A wall inside a spray gun separates the control-air cylinder from an open window. A needle passes through it, and this part seals the needle there.

Interfaces, from the wall's window face toward the cylinder:
- Wall 9 mm thick, tapped M10 × 0.75 right through. The part enters from the window and must not stand into the cylinder.
- Needle 4 mm thick, sliding 3 mm. It is pushed in and pulled out from the cylinder side.
- A second needle with the same part lies 16 mm away.
- On the window side another screw ends 18.9 mm from the wall and is already fitted.
- An open spanner is the only tool that reaches it.
- Seal to use: O-ring 4 × 1.5 mm.
- Air at 4.5 to 8 bar in the cylinder, up to 80 °C; 800 a year.

Only air and stray drips reach this screw, so free-cutting brass with nickel plating is enough. At 13.5 mm long it fits between the wall and the screw opposite.

The threaded stud is 8 mm, which ends 1 mm short of the cylinder. A 12 mm collar seats on the window face and leaves 4 mm to its neighbour. Thread sealant closes the thread, which carries little: 0.8 MPa on a 10 mm circle is 63 N. A milled 8 mm hexagon takes the spanner.

The O-ring sits in a 6.6 mm groove near the cylinder end, squeezed by 13 % on the needle. Air presses it against the groove's far wall. On the cylinder side a low lip, bored 5.5 mm, is all that is needed: it keeps the ring in place when the needle is withdrawn, and the ring can still be pushed in past it. The remaining bore is 4.3 mm, clear of the needle.

The model, in CadQuery:

```python
"""Seal screw, z from the stud's end in the wall toward the window; the wall's window face is at z = 8."""

import cadquery as cq
from math import ceil, cos, radians, tan

M10 = 10, 0.75  # diameter, pitch
BREAK = 0.3  # chamfer on small turned edges


def relief(d, pitch):
    """Diameter and width of the groove that a male thread runs out into."""
    return round(d - 1.3 * pitch, 1), ceil(round(15 * pitch, 1)) / 10


NEEDLE_HOLE = 4.3
RING_POCKET = 6.6, 2  # diameter, depth
SCREW_AF, SCREW_CORNERS, SCREW_HEX = 8, 9, 4
SEAL_STUD, SEAL_COLLAR_D, SEAL_SCREW_L = 8, 12, 13.5
SEAL_LIP = 5.5, 1  # the seal screw carries its O-ring behind this low lip, and the air presses it the other way

thread_d = M10[0]
root, width = relief(*M10)
collar_top = SEAL_SCREW_L - SCREW_HEX
face = SCREW_AF - 0.2
rise = (SCREW_CORNERS - face) / 2 * tan(radians(30))  # hexagon corners are chamfered at 30 degrees

# Outline (radius, z) of the turned screw
outline = [
    (0, 0),
    (root / 2, 0),
    (thread_d / 2, (thread_d - root) / 2),
    (thread_d / 2, SEAL_STUD - width),
    (root / 2, SEAL_STUD - width),
    (root / 2, SEAL_STUD),
    (SEAL_COLLAR_D / 2, SEAL_STUD),
    (SEAL_COLLAR_D / 2, collar_top - BREAK),
    (SEAL_COLLAR_D / 2 - BREAK, collar_top),
    (SCREW_CORNERS / 2, collar_top),
    (SCREW_CORNERS / 2, SEAL_SCREW_L - rise),
    (face / 2, SEAL_SCREW_L),
    (0, SEAL_SCREW_L),
]
screw = cq.Workplane("XZ").polyline(outline).close().revolve(360, (0, 0), (0, 1))

# Mills a hexagon on a round
waste = (
    cq.Workplane("XY")
    .workplane(offset=collar_top)
    .circle(SCREW_AF)
    .polygon(6, SCREW_AF / cos(radians(30)))
    .extrude(SCREW_HEX)
)
screw = screw.cut(waste)

# Needle hole, and the lip with the O-ring groove behind it
screw = (
    screw.faces("<Z").workplane().hole(NEEDLE_HOLE)
    .faces("<Z").workplane().hole(SEAL_LIP[0], SEAL_LIP[1] + RING_POCKET[1])
)
groove = cq.Workplane("XY").workplane(offset=SEAL_LIP[1]).circle(RING_POCKET[0] / 2).extrude(RING_POCKET[1])

result = screw.cut(groove)
```
